Inside each foam cleaning roller of a pool robot is a core that carries the foam and turns it. The foam sleeve is 300 mm long with a 61 mm bore, and must not slip round. A toothed wheel closes each end, 163 mm from the middle. Each wheel is held by two 4.2 mm screws, 14 mm from the axis, which reach 14.5 mm into the core, and it enters with a 9 mm long spigot, which has two 2.4 mm slots in line with the screws and two 8 mm gaps square to them. Four 9 mm holes through each wheel also let water in and out. A jam puts 4.5 N m on the roller, and the robot set down full of water puts 125 N on it, between bearings 429 mm apart. It must fill and drain quickly in chlorinated water. Each robot has two, which makes 24,000 a year.

Everything this core needs, apart from its drains, is the same along its length, so it is an extrusion cut to 326 mm. PVC extrudes easily and stands chlorine.

The tube is 62 mm across, so the 61 mm sleeve stretches onto it. Twelve ribs, 1.3 mm high, bite into the foam and keep it from slipping. The wall is 2.5 mm. Bending is no issue: 125 N, spread over the foam, gives about 8.7 N m in the middle, or 1.3 MPa.

A 2 mm web crosses the bore and carries two screw ports, 8.8 mm across with 3.4 mm pilots. The screws form their own threads there. The web also gives a wheel's spigot something to key on, so the 4.5 N m need not rest on the screws alone.

Two notches, 7 mm wide and deep, are milled in each end. They end 6 mm outside the foam and open both halves of the bore.

CAD program (FreeCAD, mm):

```python
"""Roller tube."""

import FreeCAD as App
import Part
from FreeCAD import Vector

PILOT = {2.9: 2.35, 3.5: 2.8, 4.2: 3.4}  # by thread-forming screw
BOSS = {2.9: 6.4, 3.5: 7.4, 4.2: 8.8}
TUBE_D, TUBE_WALL, TUBE_RIBS, TUBE_RIB, TUBE_NOTCH = 62, 2.5, 12, (1.6, 1.3), 7
PORT_R = 14  # screw ports in the tube
WHEEL_X = 163


def both(*spots):
    """Each (a, ...) mirrored in a."""
    return [(i * a, *rest) for a, *rest in spots for i in (1, -1)]


def rod(r, x=0, y=0):
    """A cylinder over the length of the tube."""
    return Part.makeCylinder(r, 2 * WHEEL_X, Vector(x, y, -WHEEL_X))


def bar(length, width, x=0):
    """A bar over the length of the tube, centred on x."""
    return Part.makeBox(length, width, 2 * WHEEL_X, Vector(x - length / 2, -width / 2, -WHEEL_X))


def tube():
    bore = TUBE_D / 2 - TUBE_WALL
    axis = Vector(0, 0, 1)
    # the seam of the cylinder lies under a rib
    shell = rod(TUBE_D / 2).rotated(Vector(), axis, 180 / TUBE_RIBS)
    rib = bar(2 * TUBE_RIB[1], TUBE_RIB[0], TUBE_D / 2)
    ribs = [rib.rotated(Vector(), axis, (i + 0.5) * 360 / TUBE_RIBS) for i in range(TUBE_RIBS)]
    shell = shell.multiFuse(ribs).cut(rod(bore))
    web = bar(2 * bore + 1, 2)
    ports = both((PORT_R, 0))
    body = shell.multiFuse([web] + [rod(BOSS[4.2] / 2, x, y) for x, y in ports])
    for x, y in ports:
        body = body.cut(rod(PILOT[4.2] / 2, x, y))
    return body.removeSplitter()


roller = tube()

# notches that drain and vent the halves on both sides of the web
depth = TUBE_D - 8
notch = Part.makeBox(TUBE_NOTCH, depth, 2 * TUBE_NOTCH, Vector(-TUBE_NOTCH / 2, 0, -TUBE_NOTCH))
notch = notch.makeFillet(2, [e for e in notch.Edges if abs(e.Length - depth) < 1e-6])
for y in (8, -TUBE_D):
    for z in (WHEEL_X, -WHEEL_X):
        roller = roller.cut(notch.translated(Vector(0, y, z)))

result = roller.removeSplitter()
Part.show(result)
```
